To dock or carry a blade server, the user pulls this piece 20 mm forward or pushes it home; it must stand 200 N forward at its middle. Positions are in mm from the housing's lower front edge at mid-width, x right, y back, z up, with the piece pushed home. Two steel tongues 1.5 thick enter it from behind, inner faces at x ±88.6, reaching to y −21 between z 10.8 and 23. Each has an M3 thread at y −15.5, z 17, in a collar standing 1.3 outward. A release latch turns by 5° on a 2 mm upright pin at x −88.6, y −16, and needs a passage from x −92.4 to −86 and from z 2.5 to 8.1, in front of y −24 up to z 11.3. The housing and its grille are 188 wide, the grille's face is at y −9, a fixed bezel begins at z 26.4, and nothing may pass y −54. Sockets and a button at z 11.7, x −70 to −15, must stay reachable, and air must reach the grille. Make 50,000 a year.

Pockets, a latch passage and a visible face in one piece suit zinc die casting, with 1° of draft outside and 0.6° in the cores, drilled holes and paint. The bar is 9.5 mm deep in the direction of pull but only 4.3 mm high at the front and 6.1 mm at the rear. It therefore stays below the sockets and leaves the grille open to air.

As a beam between mounts 169 mm apart, it sees 200 × 169 / 4 = 8,450 N·mm. Divided by 5.2 × 9.5² / 6 = 78 mm³, that is 108 MPa, about half of what cast zinc stands before it yields.

At each end a post rises to z 26. Its pocket, open to the rear and 4.8 mm wide, takes the tongue with its collar. Countersunk M3 holes run in from the inner side, where the heads don't show. The left post holds the latch's tunnel and pin hole; the right one is cored to keep the walls even.

The model, in CadQuery:

```python
"""Handle."""

import cadquery as cq

DRAFT, FINE_DRAFT = 1, 0.6  # outer faces, cores
T = 1
HALF = 94
INSIDE = HALF - T
POST_Y = -28
CORNER = 4
FRONT_HALF = 95
GRILLE_Y = -9
SPLIT_Z = 26  # handle below, bezel above
HANDLE_Y = -43
HANDLE_HALF = 76
HANDLE_BACK = -33.5
MOUNT_X = 84.5
STUD_COLLAR = (3.2, 2.8)
LINK_T = 1.5
SLIDE_X = INSIDE - STUD_COLLAR[1] - 0.1 - LINK_T
TONGUE_Y, TONGUE_Z, HANDLE_SCREW = -21, (10.8, 23), (-15.5, 17)
LATCH_PIVOT = (-88.6, -16)
TUNNEL_X = (-92.4, -86)
TUNNEL_Z = (2.5, 8.1, 11.3)
PIN_D = 2


def mirrored(right):
    """A whole outline from its right half."""
    return right + [(-x, y) for x, y in reversed(right)]


def across(y):
    """The x-z plane at y; it faces the front."""
    return cq.Workplane("XZ", origin=(0, y, 0))


def rect(x0, x1, y0, y1):
    return [(x0, y0), (x1, y0), (x1, y1), (x0, y1)]


def core(y, outline, amount):
    """A drafted core, drawn at y; a positive amount runs to the front."""
    return across(y).polyline(outline).close().extrude(amount, taper=FINE_DRAFT)


def make_handle_cores():
    """The latch's tunnel, the tongues' pockets and the hollow in the right post."""
    (x0, x1), (floor, low, high) = TUNNEL_X, TUNNEL_Z
    tunnel = core(-36, rect(x0 - 0.1, x1 + 0.1, floor - 0.1, high), -12.5).union(
        core(-24, rect(x0 + 0.03, x1 - 0.03, floor + 0.03, low + 0.1), -15)
    )
    pocket = core(
        GRILLE_Y,
        rect(SLIDE_X - 0.1, 93.3, TONGUE_Z[0] - 0.3, TONGUE_Z[1] + 0.3),
        GRILLE_Y - TONGUE_Y + 0.4,
    )
    right_tunnel = core(GRILLE_Y, rect(-x1 + 1, -x0, floor, low), 16)
    return tunnel, pocket, pocket.mirror("YZ"), right_tunnel


rear, rise = GRILLE_Y - 0.2, 0.19

handle = (
    cq.Workplane("XY")
    .polyline(mirrored([
        (HANDLE_HALF, HANDLE_Y),
        (FRONT_HALF - 2, POST_Y + 2),
        (MOUNT_X, POST_Y + CORNER),
        (MOUNT_X - 10, HANDLE_BACK),
    ]))
    .close()
    .extrude(22, taper=DRAFT)
)

# the sloping top
top = (
    across(HANDLE_Y)
    .polyline(mirrored([(HANDLE_HALF, 4.3), (HANDLE_HALF + 20, 19.3), (HANDLE_HALF + 20, 30)]))
    .close()
    .val()
)
handle = handle.cut(
    cq.Workplane(obj=cq.Solid.extrudeLinear(top, [], cq.Vector(0, 25, 25 * rise)))
)

# posts
post = (
    cq.Workplane("XY")
    .polyline([
        (MOUNT_X, POST_Y),
        (FRONT_HALF - CORNER, POST_Y),
        (FRONT_HALF, POST_Y + CORNER),
        (FRONT_HALF, rear),
        (MOUNT_X, rear),
    ])
    .close()
    .extrude(SPLIT_Z, taper=DRAFT)
)
handle = handle.union(post).union(post.mirror("YZ"))

foot, toe = HALF + 0.5, HALF + 3.2
handle = handle.union(
    cq.Workplane("XY")
    .polyline([(foot, -16), (FRONT_HALF, -16), (toe, -13), (toe, 0), (toe - 1.5, 2), (foot, 2)])
    .close()
    .extrude(7.5, taper=DRAFT)
)

for tool in make_handle_cores():
    handle = handle.cut(tool)

# countersunk screw holes, from the inner sides of the posts
screw_r, head_r = 3.2 / 2, 6.72 / 2
screw = (
    cq.Workplane("XY", origin=(MOUNT_X + 0.3, *HANDLE_SCREW))
    .polyline([
        (-1, 0),
        (-1, head_r),
        (0, head_r),
        (head_r - screw_r, screw_r),
        (4.5, screw_r),
        (4.5, 0),
    ])
    .close()
    .revolve(360, (0, 0, 0), (1, 0, 0))
)
handle = handle.cut(screw).cut(screw.mirror("YZ"))

# the latch's pin, from below
handle = handle.cut(
    cq.Workplane("XY").center(*LATCH_PIVOT).circle(PIN_D / 2).extrude(TONGUE_Z[0] + 0.1)
)

result = handle
```
